This part drives a rubber track with steel cores. Widths are from the track's middle plane.

- Track: 66 mm pitch. The cores are round, 18 mm thick, with their axis 4.5 inside the pitch line. The belt's outer face is 8.5 outside the pitch line. Guide horns leave a 24 mm gap in the middle. Between the cores the belt has openings for the teeth, 23 wide, 42 long at its inner face and 27 at its outer.
- The shaft turns at 34.9 rpm and the track should run at about 1.5 km/h.
- Shaft: 30 mm, with two opposite keys 8 wide and 45 long that stand 3 mm out. Its shoulder is 25 inside the middle plane; an end washer 40 across clamps from outside.
- Torque: 190 N m steady, 554 N m for ten seconds.
- Grit and mud between teeth and cores.
- 120 a year.

At 34.9 rpm, 1.5 km/h takes 716 mm a turn, so eleven teeth of 66 mm. The pitch radius is 115.5, which puts the roots at 102, under the cores. The gaps have a 14 mm radius for cores of 9 and flanks at 45 degrees, so there is room for mud. The tips reach 123, inside the belt's thickness, where the openings let them in, and 20 mm of width leaves 2 mm to each horn and 1.5 to each side of an opening.

Grit wears the teeth, so it is 42CrMo4 steel, cast with its teeth and induction hardened. Casting saves cutting eleven deep gaps.

At peak the keys carry 554 N m / 15 mm = 36.9 kN. Two of them see 166 MPa on their sides; one would see 333. That sets the 50 mm hub, 58 across, with two broached keyways.

The web is 10 mm, with four windows that save 0.6 kg and let mud out. The spokes between them are 24 mm wide at the narrowest.

CAD program (CadQuery, mm):

```python
"""Sprocket."""

import math
import cadquery as cq

TEETH = 11
CORE_R = 102
DRAFT = 2
CAST_R = 4
LEAD_IN = 0.8
SPROCKET_W, TIP_R, GAP_R, SPROCKET_RIM_R, SPROCKET_WEB = 20, 123, 14, 86, 10
SPROCKET_HUB_D, SPROCKET_HUB_L, WINDOWS, WINDOW_R, WINDOW_D, WINDOW_ARC = 58, 50, 4, 58, 34, 30
KEY_W = 8
KEY_HUB = 3.3
KEYWAY_R = 0.5
DRIVE_BORE = 30


def web_hollow(hub_r, rim_r, web, reach):
    """The ring-shaped hollow on the +z side of a cast disc, with draft and fillets."""
    lean = (reach - web / 2) * math.tan(math.radians(DRAFT))
    section = (
        cq.Sketch()
        .polygon([(hub_r + lean, web / 2), (rim_r, web / 2), (rim_r + lean, reach), (hub_r, reach), (hub_r + lean, web / 2)])
        .vertices("<Y")
        .fillet(CAST_R)
        .reset()
    )
    return cq.Workplane("XZ").placeSketch(section).revolve(360, (0, 0, 0), (0, 1, 0))


def sprocket_blank():
    """Eleven teeth, one of them on +x; the gaps have flanks at 45 degrees and a round root for the track's cores."""
    root = CORE_R + GAP_R
    touch = GAP_R / math.sqrt(2)
    gap = (
        cq.Workplane("XY")
        .moveTo(root - touch, -touch)
        .threePointArc((root - GAP_R, 0), (root - touch, touch))
        .lineTo(root + GAP_R, 2 * touch + GAP_R)
        .lineTo(root + GAP_R, -2 * touch - GAP_R)
        .close()
        .extrude(SPROCKET_W, both=True)
    )
    blank = cq.Workplane("XY").circle(TIP_R).extrude(SPROCKET_W / 2, both=True)
    for i in range(TEETH):
        blank = blank.cut(gap.rotate((0, 0, 0), (0, 0, 1), 360 / TEETH * (i + 0.5)))
    return blank


def sprocket_window():
    """One curved window, centred on +x."""
    inner, outer = WINDOW_R - WINDOW_D / 2, WINDOW_R + WINDOW_D / 2
    c = math.cos(math.radians(WINDOW_ARC / 2))
    s = math.sin(math.radians(WINDOW_ARC / 2))
    return (
        cq.Workplane("XY")
        .moveTo(outer * c, -outer * s)
        .threePointArc((outer, 0), (outer * c, outer * s))
        .tangentArcPoint((inner * c, inner * s), relative=False)
        .threePointArc((inner, 0), (inner * c, -inner * s))
        .tangentArcPoint((outer * c, -outer * s), relative=False)
        .close()
        .extrude(SPROCKET_W, both=True)
    )


hollow = web_hollow(SPROCKET_HUB_D / 2, SPROCKET_RIM_R, SPROCKET_WEB, SPROCKET_HUB_L / 2 + 5)
hub = cq.Workplane("XY").circle(SPROCKET_HUB_D / 2 + 10).extrude(SPROCKET_HUB_L / 2, both=True)
sprocket = sprocket_blank().union(hub).cut(hollow).cut(hollow.mirror("XY"))

window = sprocket_window()
for i in range(WINDOWS):
    sprocket = sprocket.cut(window.rotate((0, 0, 0), (0, 0, 1), 360 / WINDOWS * (i + 0.5)))

bore = cq.Workplane("XY").circle(DRIVE_BORE / 2).extrude(SPROCKET_HUB_L, both=True)  # 30 H7
sprocket = (
    sprocket.cut(bore)
    .edges("%CIRCLE")
    .filter(lambda e: abs(e.radius() - DRIVE_BORE / 2) < 0.01)
    .chamfer(LEAD_IN)
)

keyway = (
    cq.Workplane("XY")
    .rect(DRIVE_BORE + 2 * KEY_HUB, KEY_W)  # DIN 6885, both sides
    .extrude(SPROCKET_HUB_L, both=True)
    .edges("|Z")
    .fillet(KEYWAY_R)
)

result = sprocket.cut(keyway)
```
